The 0.75 kW motor of a vacuum pump runs through whole shifts at 2,800 rpm, and a fan on the rear end of its shaft must draw in room air at up to 30 °C through a grille behind it and send it forward along the motor's fins. Measured rearward from a 15 mm shaft shoulder, the seat is 14 mm in diameter with a flat 5.5 mm from the axis, a circlip groove begins at 20 mm and the shaft ends at 24 mm; the cowl around it has a bore of at least 136 mm for the first 27 mm, then narrows to the grille at 46 mm, and the motor's bearing hub ends 5 mm in front of the shoulder. Allow for a shaft at 80 °C, and for 3,000 fans a year.

Air comes in from behind and has to leave forward, so the blades stand on the rear face of a 116 mm disc. They throw the air outward, and the ring between disc and cowl, at least 10 mm wide, lets it turn toward the fins. The blades start 19 mm from the axis, which leaves an open eye round the hub.

The fan is injection moulded in polypropylene. Its nine blades are straight and radial, so they leave the mould along the axis without slides; draft thins them from 2.2 mm at the root to 1.4 mm. Each weighs about 1.7 g and pulls with 0.0017 kg × (293 rad/s)² × 0.038 m = 5.5 N, which is little for its 38 mm long root.

The hub fills the 20 mm between shoulder and circlip. Its bore narrows from 14.0 mm at both ends to 13.8 mm in the middle, which frees the cores and grips the shaft. Polypropylene relaxes when warm, so the flat carries the torque and the circlip keeps the fan on.

The model, in FreeCAD:

```python
"""Fan."""

import math

import FreeCAD as App
import Part
from FreeCAD import Vector

DIE_DRAFT = 2
FAN_D = 116
FAN_H = 30
FAN_HUB = 20
FAN_BORE = 14
FAN_FLAT = 5.5
FAN_GRIP = 0.2  # the middle of its bore is so much under the shaft


def draft(height, angle):
    return height * math.tan(math.radians(angle))


def blade_profile(inset, z):
    x1, x2 = FAN_D / 2 - 39 + inset, FAN_D / 2 - 1 - inset
    y = 1.1 - inset
    return Part.makePolygon([
        Vector(x1, -y, z),
        Vector(x2, -y, z),
        Vector(x2, y, z),
        Vector(x1, y, z),
        Vector(x1, -y, z),
    ])


def bore_profile(grow, z):
    r = (FAN_BORE - FAN_GRIP) / 2 + grow
    x = -FAN_FLAT - grow
    y = math.sqrt(r**2 - x**2)
    low, high = Vector(x, -y, z), Vector(x, y, z)
    arc = Part.Arc(low, Vector(r, 0, z), high).toShape()
    flat = Part.LineSegment(high, low).toShape()
    return Part.Wire([arc, flat])


disc = Part.makeCone(FAN_D / 2, FAN_D / 2 - draft(2.5, DIE_DRAFT), 2.5)

hub_r = FAN_BORE / 2 + 3.2
hub_h = FAN_HUB - 2.5
hub = Part.makeCone(hub_r, hub_r - draft(hub_h, 1), hub_h, Vector(0, 0, 2.5))

blade = Part.makeLoft(
    [blade_profile(0, 2.5), blade_profile(draft(FAN_H - 2.5, 0.8), FAN_H)],
    True,
    True,
)
blades = [blade.rotated(Vector(0, 0, 0), Vector(0, 0, 1), i * 360 / 9) for i in range(9)]

fan = disc.multiFuse([hub] + blades).removeSplitter()

# the bore widens from its middle to both ends
grow = draft(FAN_HUB / 2, 0.55)
bore = Part.makeLoft(
    [bore_profile(grow, 0), bore_profile(0, FAN_HUB / 2), bore_profile(grow, FAN_HUB)],
    True,
    True,
)

result = fan.cut(bore)
Part.show(result)
```
